This is the lowest floor of a small aircraft's tower, with the battery on top and a camera beneath. We need 100 a year. The datum is the deck's centre, with u along the battery and v across.

- Four upright columns, 2 mm thick, stand radially on the diagonals, from 47 to 68 out. Each can be slotted from its inner edge to about 52, to suit the deck. The columns are pushed on from outside.
- Battery: 150 x 50 mm, 400 g, its middle at u = 6. Two 16 mm straps pass round pack and deck at u = ±58.
- Two battery fences each take an M3 bolt at (0, ±32) and 2.9 mm pegs at (±12, ±32).
- A flat camera, 44 x 34 mm, its long side along a diagonal, presses on the underside at the centre.
- From below, M3 screws with 5.7 mm heads must pass at 30 and 41 out on each diagonal, and at (±27, ±13).
- A landing at 3 g makes the pack 12 N.

The deck is a flat plate with many holes, so I rout it from phenolic laminate. At 3 mm it is amply strong: 12 N in the middle of the 74 mm between columns gives about 2 MPa.

The centre is an 86 mm square with corners blunted at 57. Each corner has a slot 2.05 mm wide, open outwards with a 1 mm lead-in, so that deck and column lap into each other.

A tongue 144 x 54 mm carries the ends of the pack. It is barely wider than the battery, so the straps wrap closely round both. Its root radii of 7 mm end at u = 50, where the straps begin.

Twelve 6.5 mm holes pass the screws and their driver. Six 3.2 mm holes take the fences. The middle stays solid as a seat for the camera, and two 20 x 32 mm windows lighten the tongue.

The part in build123d (millimetres):

```python
"""Battery deck."""

import math
from build123d import *

ARM_ANGLES = (180, 270, 0, 90)  # front, left, rear, right
DECK_TURN = 45
M3_CLEAR = 3.2
CORE_BOLTS = (30, 41)
PLATE = 2
SLOT = PLATE + 0.05  # a push fit, set to each batch of sheet by the cutter's offset
LAP_R, LAP_GAP, LAP_LEAD = 52, 0.55, 1  # the centre of a column's slot end, from there to the deck's, and the lead-in at each mouth; the flanks locate, the ends stay just clear
DECK_SIDE, DECK_TIP = 86, 57
DRIVER_HOLE = 6.5  # lets an M3 screw on its driver up through the lower decks
WINDOW_R = 3
TRAY_L, TRAY_W, TRAY_ROOT_R = 144, 54, 7
TRAY_T = 3  # the battery deck is thicker than the others, for hard landings
TRAY_WINDOW, TRAY_WINDOW_U = (20, 32), 56
PILOT_HOLES = (54, 26)
GUIDE_PEGS = (-12, 12)
CRADLE_SCREW = 32


def polar(r, angle):
    return r * math.cos(math.radians(angle)), r * math.sin(math.radians(angle))


def corners(pitch):
    return [(i * pitch[0] / 2, j * pitch[1] / 2) for i, j in ((1, 1), (-1, 1), (-1, -1), (1, -1))]


def half_lap(depth, width):
    """A slot from its mouth at the origin along x to the centre of its round end, with a lead-in on both sides."""
    flare = width / 2 + LAP_LEAD
    with BuildSketch() as lap:
        SlotCenterToCenter(2 * depth, width)
        Polygon((-1, -flare - 1), (LAP_LEAD, -width / 2), (LAP_LEAD, width / 2), (-1, flare + 1), align=None)
    return lap.sketch


def deck_blank(turn=0):
    """The square that all decks share, with a half lap in each blunted corner."""
    with BuildSketch() as blank:
        Rectangle(DECK_SIDE, DECK_SIDE, rotation=turn)
        Rectangle(2 * DECK_TIP, 2 * DECK_TIP, rotation=turn + 45, mode=Mode.INTERSECT)
        fillet(blank.vertices(), 2)
        with PolarLocations(DECK_TIP, 4, turn + 45):
            add(half_lap(DECK_TIP - LAP_R - LAP_GAP, SLOT), rotation=180, mode=Mode.SUBTRACT)
    return blank.sketch


def core_bolt_places():
    return [polar(r, angle - DECK_TURN) for angle in ARM_ANGLES for r in CORE_BOLTS]


with BuildPart() as deck:
    with BuildSketch() as outline:
        add(deck_blank())
        RectangleRounded(TRAY_L, TRAY_W, WINDOW_R)
        fillet([v for v in outline.vertices() if abs(abs(v.X) - DECK_SIDE / 2) < 0.01 and abs(abs(v.Y) - TRAY_W / 2) < 0.01], TRAY_ROOT_R)
        with Locations((TRAY_WINDOW_U, 0), (-TRAY_WINDOW_U, 0)):
            RectangleRounded(*TRAY_WINDOW, WINDOW_R, mode=Mode.SUBTRACT)
        with Locations(*core_bolt_places(), *corners(PILOT_HOLES)):
            Circle(DRIVER_HOLE / 2, mode=Mode.SUBTRACT)
        with Locations(*[(u, side * CRADLE_SCREW) for u in (0, *GUIDE_PEGS) for side in (-1, 1)]):
            Circle(M3_CLEAR / 2, mode=Mode.SUBTRACT)
    extrude(amount=TRAY_T)

result = deck.part
```
